A robotic mower's cutter motor must move up and down by 30 mm without letting water into the chassis. This part carries it, shaft down. Heights are from the part's underside at mid-travel.

- Motor: 57 mm round, 70 mm long, 25 mm pilot, four M4 on a 38 mm circle. Its face must be sealed. A blade shield hangs below on the same screws.
- Chassis seal: a lip for a 70 mm shaft, 33 mm up.
- Lifting ring: it turns but doesn't rise. Six inward teeth, right hand, lead 48 mm, pitch radius 37.1 mm, 30° flanks, from 87 mm up to 100 mm.
- Two slots, fore and aft, 3.2 mm wide and out to 40.7 mm radius, stop rotation. Their floor is 45 mm up.
- Upper stop: 130.5 mm up.

Lifting takes up to 50 N, with about 2 N m of twist. Wet grass below. 10,000 a year; moulds may have slides, but no unscrewing cores.

A sealed surface that slides has to keep its size when wet, so the cup is PBT-GF30, which takes up little water. It is moulded with a 3 mm wall.

The outside has only 0.55° of draft. It measures 70.0 mm at the lip when the cup stands highest and 70.6 mm when it stands lowest, which a rubber lip follows.

Two side slides form the six-start thread. It stops short of their parting fore and aft, so no parting line crosses a flank and no core has to unscrew. The two keys, 3 mm wide, stand in those gaps, below the thread.

The cup is its own travel stop. Its rim, at 115.5 mm, meets the upper stop after 15 mm, and the keys' lower ends, at 60 mm, meet the slots' floor after 15 mm the other way.

In the floor an O-ring groove on a 50 mm circle surrounds the pilot and all four screw holes, so one ring seals them all.

CAD program (CadQuery, mm):

```python
"""Motor cup."""

import math
import cadquery as cq

LEAST_DRAFT = 0.7  # degrees, on ribs, bosses and bores
TUB_Z = 88
TUB_WALL = 3.8
FLOOR_Z = TUB_Z + TUB_WALL
CUT_HEIGHT = 40
HEIGHT_TRAVEL = 30
SHIELD_Z = 16
SHIELD_T = 3.5
MOTOR_O_RING = (48, 2)
CUTTER_PILOT = 25
CUTTER_PCD = 38
CUP_D, CUP_H, CUP_WALL, CUP_DRAFT = 70, 115.5, 3, 0.55
CUP_KEY_Z, CUP_KEY_L, CUP_KEY_W, CUP_KEY_R = 60, 10, 3, 39.4
CUP_Z = CUT_HEIGHT + SHIELD_Z + SHIELD_T
THREAD_STARTS, THREAD_PITCH, THREAD_FLANK = 6, 8, 30  # moulded trapezoidal thread, right hand
THREAD_R, THREAD_DEPTH, THREAD_PLAY = 37.1, 1.6, 0.25  # its pitch radius, and how far the flanks overlap
THREAD_FLAT = 32.6
LEAD = THREAD_STARTS * THREAD_PITCH
RING_Z = 146


def lean(height, angle=LEAST_DRAFT):
    """How far a drafted wall moves over its height."""
    return height * math.tan(math.radians(angle))


def polar(r, angle):
    return r * math.cos(math.radians(angle)), r * math.sin(math.radians(angle))


def circle_of(diameter, count, start=0):
    return [polar(diameter / 2, start + 360 * k / count) for k in range(count)]


def profile(*points):
    """A closed half section, as (radius, height), to revolve about z."""
    return cq.Workplane("XZ").polyline(points).close()


def turned(*points):
    """A half section revolved about z."""
    return profile(*points).revolve(360, (0, 0, 0), (0, 1, 0))


def peg(x, y, z0, z1, d, draft=LEAST_DRAFT):
    """A round boss or hole of diameter d at z0, which narrows toward z1 (widens, with a negative draft)."""
    h = abs(z1 - z0)
    return cq.Solid.makeCone(d / 2, d / 2 - lean(h, draft), h, cq.Vector(x, y, z0), cq.Vector(0, 0, z1 - z0))


def helical(section, arc):
    """A half section swept to the right about z through an arc, from +x."""
    return section.sweep(cq.Wire.makeHelix(LEAD, LEAD * arc / 360, THREAD_R), isFrenet=True)


def tooth(root, crest):
    """The thread's section between two radii, about z = 0."""
    half = lambda r: (THREAD_PITCH / 2 - THREAD_PLAY) / 2 + lean((r - THREAD_R) * math.copysign(1, root - crest), THREAD_FLANK)
    return profile((root, -half(root)), (crest, -half(crest)), (crest, half(crest)), (root, half(root)))


def cup_radius(z):
    """The cup's outside, z above its underside. It has the seal's size at the lip when it stands highest."""
    return CUP_D / 2 + lean(z - (FLOOR_Z - CUP_Z - HEIGHT_TRAVEL / 2), CUP_DRAFT)


def motor_screws():
    return circle_of(CUTTER_PCD, 4, 45)


NUT_Z = THREAD_PITCH / 2  # the middle of a ring's tooth at its lower end
CUP_THREAD_Z = RING_Z + NUT_Z - THREAD_PITCH / 2 - CUP_Z  # a thread of the cup would pass +x at this height


def cup_thread():
    """The half that faces +y: a row of arcs, cut off flat at both ends."""
    low = CUP_KEY_Z + CUP_KEY_L
    arc = helical(tooth(cup_radius(CUP_H) - 1, THREAD_R + THREAD_DEPTH / 2), 180)
    heights = [CUP_THREAD_Z + k * THREAD_PITCH for k in range(-THREAD_STARTS, THREAD_STARTS)]
    arcs = cq.Workplane()
    for z in heights:
        if low - LEAD / 2 + THREAD_PITCH / 2 < z < CUP_H - THREAD_PITCH / 2:
            arcs = arcs.union(arc.translate((0, 0, z)))
    block = (
        cq.Workplane("ZX", origin=(0, 0, low - 0.5 + (CUP_H - low) / 2))
        .rect(CUP_H - low, 2 * THREAD_FLAT + 1)
        .extrude(CUP_D, taper=1.5)
    )
    return arcs.intersect(block)


w, arcs = CUP_WALL, cup_thread()
cup = turned((CUTTER_PILOT / 2 + 0.1, 0), (cup_radius(0) - 1, 0), (cup_radius(1.5), 1.5), (cup_radius(CUP_H), CUP_H), (cup_radius(CUP_H) - w, CUP_H),
             (cup_radius(w) - w, w + 1), (cup_radius(w) - w - 1, w), (CUTTER_PILOT / 2 + 0.15, w))
cup = cup.union(arcs).union(arcs.rotate((0, 0, 0), (0, 0, 1), 180))
keys = (
    cq.Workplane("XY", origin=(0, 0, CUP_KEY_Z))
    .polarArray(CUP_D / 2 - 1, 0, 360, 2)
    .box(CUP_KEY_R - CUP_D / 2 + 1, CUP_KEY_W, CUP_KEY_L, centered=(False, True, False))
)
cup = cup.union(keys)
for x, y in motor_screws():
    cup = cup.cut(cq.Workplane(obj=peg(x, y, w, 0, 4.5)))
middle, cord = sum(MOTOR_O_RING) / 2, MOTOR_O_RING[1]  # the groove that seals the motor's face
cup = cup.cut(turned((middle - 0.7 * cord, w), (middle + 0.7 * cord, w), (middle + 0.68 * cord, w - 0.78 * cord), (middle - 0.68 * cord, w - 0.78 * cord)))

result = cup
```
